Behind the motor of a robot's shoulder-size joint, a plate must hold the rotor's rear bearing and carry the parts above it. Its seat in the housing, z = 0, has a 64 mm bore below it and three M3 threads at radius 36.5 mm, at 90°, 210° and 330°; the barrel round it is 83.3 mm wide. The 37 × 7 mm bearing starts at z = -1.5, and a wave spring 1.5 mm high loads it with 30 N. Six posts with M4 studs stand on a 77 mm circle at 40°, 60°, 160°, 180°, 280° and 300°. A 12 mm brake solenoid with an M8 × 0.75 foot stands at radius 27 mm and 258°; its pin takes 24 N sideways. Wires pass at 0° and 125°. The number is 4,000 a year.

Bearing seat and pilot must share one axis, so both are turned, in 6061-T6. The 63.96 mm pilot enters the housing's bore by 1.5 mm and centres the rotor in its motor.

The bearing must slide under its spring, so its seat is 37.02 mm. The seat runs up to z = 7: 7 mm for the bearing and 1.5 mm for the spring, counted from z = -1.5. A lip 1.5 mm thick with a 32 mm opening holds the spring.

The disc is 83 mm across and 4 mm thick, and the M4 studs screw into it. Only the boss round the bearing rises higher. It is 41 mm in diameter, and so clears the solenoid by 0.5 mm.

Two slots 7 mm wide are milled in from the rim, so wires can be laid in from the side. The one at 125° reaches in to radius 25 mm, over the motor's windings.

The part in build123d (millimetres):

```python
"""Large rear plate."""

from math import cos, radians, sin
from build123d import *

LEAD = 0.5  # lead-in chamfers
EDGE = 0.3  # broken edges
SLIP = 0.04  # a pilot's play, off the spigot
RETAIN = 0.02
M3_CLEAR = 3.4
GAP = 0.5  # between a housing and what it turns
SOCKET_WALL = 4.5
REBATE = 1
WEB = 6.5
COLLAR = 3
SPLINE_PILOT = 2
BRIM = 2
TUBE_SEAT = 7.5
TUBE_SHOULDER = 0.8
NUT_T = 1.5
GUIDE_W = 4
PLATE_T = 4
PLATE_PILOT = 1.5
PLATE_LIP = 1.5
WAVE_GAP = 1.5
WASHER_T = 0.5
STAR_T = 1.5
PRESSURE_T = 1
HUB_FLANGE = 1.5
HUB_FLAT = 0.8
CODE_T, READ_GAP, READ_HEAD = 2.5, 0.6, (3, 6, 2.2)
SOLENOID_D = 12
SOLENOID_THREAD = (8, 0.75)
PILLAR_STUD = 4
PILLAR_COLLAR = 4.2
STANDOFF = 20
STANDOFF_AF = 5
BOARD_T = 1.6
POST_ANGLES, BOARD_ANGLES, RIB_ANGLES = (60, 180, 300), (40, 160, 280), (90, 210, 330)  # from the side port
BUS_ANGLE, MOTOR_ANGLE, BRAKE_ANGLE, SOLENOID_ANGLE = 0, 125, 235, 258
WIRE_NOTCH_W = 7
WIRE_NOTCH_DEPTH = 5.5
LID_WALL = 2


class Size:
    """One size of joint. Heights run along its axis from the side port's centre toward the lid."""

    def __init__(self, **sizes):
        self.__dict__.update(sizes)
        self.port_d = self.d - 1
        self.rebate_d = self.port_d - 2 * REBATE
        self.socket_d = self.port_d - 2 * SOCKET_WALL
        self.collar_d = self.socket_d + 2
        self.wear_d, self.roller_d, self.disc_d, self.pcd = self.d - 4, self.d - 6, self.d - 7, self.d - 13
        self.race_d = (self.pcd + self.spline_pcd) / 2
        self.stub_d, self.magnet_bore = self.shaft_d - 1, self.shaft_d + 3
        self.code_d, self.washer_d, self.seat_d = self.slow_d + 10, self.sleeve_d + 8, self.bearing_d + RETAIN
        self.tube_bore, self.tube_body, self.track_d = self.tube_d - 2, self.tube_d + TUBE_SHOULDER, self.stub_d - 0.1
        self.rib_r, self.hub_af = self.stator_d / 2 + 4.5, self.sleeve_d - 2 * HUB_FLAT
        self.pin_r = (self.boss_d + SOLENOID_D + 1) / 2
        self.heads = {"Output": ((self.slow_d - READ_HEAD[0]) / 2, 0), "Motor": ((self.code_d - READ_HEAD[0]) / 2, 270)}  # radius and angle
        edge = self.disc_d / 2 - WIRE_NOTCH_DEPTH - self.plug_in
        self.sockets = {"J1": (self.code_d / 2 + 1.5, 180), "J2": (edge, BUS_ANGLE), "J3": (edge, MOTOR_ANGLE), "J4": (edge, BRAKE_ANGLE)}  # shaft, port, motor, brake
        self.seam_angles = [360 / self.screws * (k + 0.5) for k in range(self.screws)]
        self.spline_angles = [360 / self.screws * k for k in range(self.screws)]
        self.gear_angles = [RIB_ANGLES[0] + 360 / self.gear_screws * (k + 0.5) for k in range(self.gear_screws)]
        self.mouth = -self.end
        self.seam = self.mouth - GAP
        self.spline = self.seam + COLLAR - SPLINE_PILOT
        self.tip = self.spline - self.seal_w + GAP
        self.roller = self.spline + self.spline_w
        self.brim = self.roller + GAP + self.roller_w
        self.web = self.brim + BRIM
        self.floor = self.web + WEB
        self.front = self.floor - self.bearing_w
        self.seal = self.front - GAP - self.seal_w
        self.nose = self.seal - 2
        self.stator = self.floor + GAP + self.winding
        self.rear = self.stator + self.stack + self.winding + 1
        self.plate = self.rear + PLATE_PILOT
        self.deck = self.plate + PLATE_T
        self.board = self.deck + STANDOFF
        self.code = self.board - READ_HEAD[2] - READ_GAP - CODE_T
        self.clutch = self.code - HUB_FLANGE
        self.star = self.clutch - WASHER_T - STAR_T
        self.wave = self.star - WASHER_T - PRESSURE_T - WAVE_GAP
        self.clip_at, self.groove_w = self.wave - PRESSURE_T - self.clip_t - self.clutch, self.clip_t + 0.1  # DIN 471, under the hub's flange
        self.tube = self.spline - TUBE_SEAT
        self.guide = self.code - GUIDE_W
        self.tube_length = self.code + CODE_T + NUT_T - self.tube
        self.lid_seat = self.board + BOARD_T + self.headroom
        self.pillar = (self.lid_seat - self.deck, STANDOFF_AF + 0.2, PILLAR_COLLAR, LID_WALL)


LARGE = Size(name="Large", d=90, end=59.5, port=60, blend=6, band=8.5, rim=36, slope=19, top=54, crown=7,
             gear=20, pitch_d=51, spline_d=68, spline_w=8, spline_pcd=60, roller_w=12, screws=10, gear_screws=12,
             bearing="6805", shaft_d=25, bearing_d=37, bearing_w=7, ring_d=28.8, seal_d=32, seal_w=4, nose_d=43, boss_d=41,
             stator_d=64, stator_bore=40, stack=15, winding=4.5, shaft_bore=20, headroom=25, plug_in=10,
             guide_bearing="6703", tube_d=17, guide_d=23, nut_af=20, slow_d=30, cam_seal_d=32, bus_notch=7, bus_grip=2.6,
             sleeve_d=28, groove_d=26.6, clip_t=1.5, preload_t=0.5, clutch_t=0.4, clutch_newtons=57, clutch_free=2.4)
SMALL = Size(name="Small", d=64, end=44.85, port=40, blend=4, band=7, rim=27.5, slope=13, top=45, crown=6.5,
             gear=11, pitch_d=28, spline_d=42, spline_w=6, spline_pcd=35, roller_w=8, screws=6, gear_screws=6,
             bearing="6802", shaft_d=15, bearing_d=24, bearing_w=5, ring_d=17.9, seal_d=21, seal_w=3, nose_d=25, boss_d=28,
             stator_d=38, stator_bore=25, stack=12, winding=3.5, shaft_bore=11.5, headroom=12, plug_in=6.5,
             guide_bearing="6700", tube_d=10, guide_d=15, nut_af=12, slow_d=21, cam_seal_d=20, bus_notch=13, bus_grip=2.2,
             sleeve_d=18, groove_d=17, clip_t=1.2, preload_t=0.3, clutch_t=0.18, clutch_newtons=16, clutch_free=2.3)


class R(float):
    """A corner's radius; a plain number is a chamfer."""


def section(*corners):
    """Half section of a round piece about Z. Corners are (diameter, z), with a chamfer or R(radius) if broken."""
    with BuildSketch(Plane.XZ) as half:
        Polygon(*[(d / 2, z) for d, z, *_ in corners], align=None)
        for d, z, size in (c for c in corners if len(c) == 3):
            corner = half.vertices().sort_by_distance((d / 2, z, 0))[0]
            (fillet if isinstance(size, R) else chamfer)(corner, float(size))
    return half.sketch


def polar(r, angle, z=0):
    return (r * cos(radians(angle)), r * sin(radians(angle)), z)


def circle_of(pcd, angles, z=0):
    return [polar(pcd / 2, a, z) for a in angles]


def rear_plate_section(s):
    """z = 0 is the face that lies on the stator's seat."""
    pocket, pilot = s.bearing_w + WAVE_GAP - PLATE_PILOT, s.stator_d - SLIP
    return section((s.seat_d, -PLATE_PILOT, LEAD), (pilot, -PLATE_PILOT, EDGE), (pilot, 0), (s.disc_d, 0, EDGE), (s.disc_d, PLATE_T, EDGE), (s.boss_d, PLATE_T),
                   (s.boss_d, pocket + PLATE_LIP, LEAD), (s.bearing_d - 5, pocket + PLATE_LIP), (s.bearing_d - 5, pocket), (s.seat_d, pocket))


def plate_slots(s):
    """Angle and inner radius of the slots for the bus and the motor's leads."""
    return [(BUS_ANGLE, s.stator_d / 2 + 2), (MOTOR_ANGLE, s.boss_d / 2 + 0.5 if s is SMALL else s.stator_d / 2 - 7)]


s = LARGE

with BuildPart() as plate:
    revolve(rear_plate_section(s), Axis.Z)
    with Locations(*circle_of(2 * s.rib_r, RIB_ANGLES)):
        Hole(M3_CLEAR / 2)
    with Locations(*circle_of(s.pcd, BOARD_ANGLES + POST_ANGLES)):
        Hole(PILLAR_STUD / 2)
    with Locations(polar(s.pin_r, SOLENOID_ANGLE)):
        Hole(SOLENOID_THREAD[0] / 2)
    with BuildSketch():
        for angle, r in plate_slots(s):
            with PolarLocations(r + 15, 1, angle):
                SlotOverall(30, WIRE_NOTCH_W)
    extrude(amount=10, both=True, mode=Mode.SUBTRACT)

result = plate.part
```
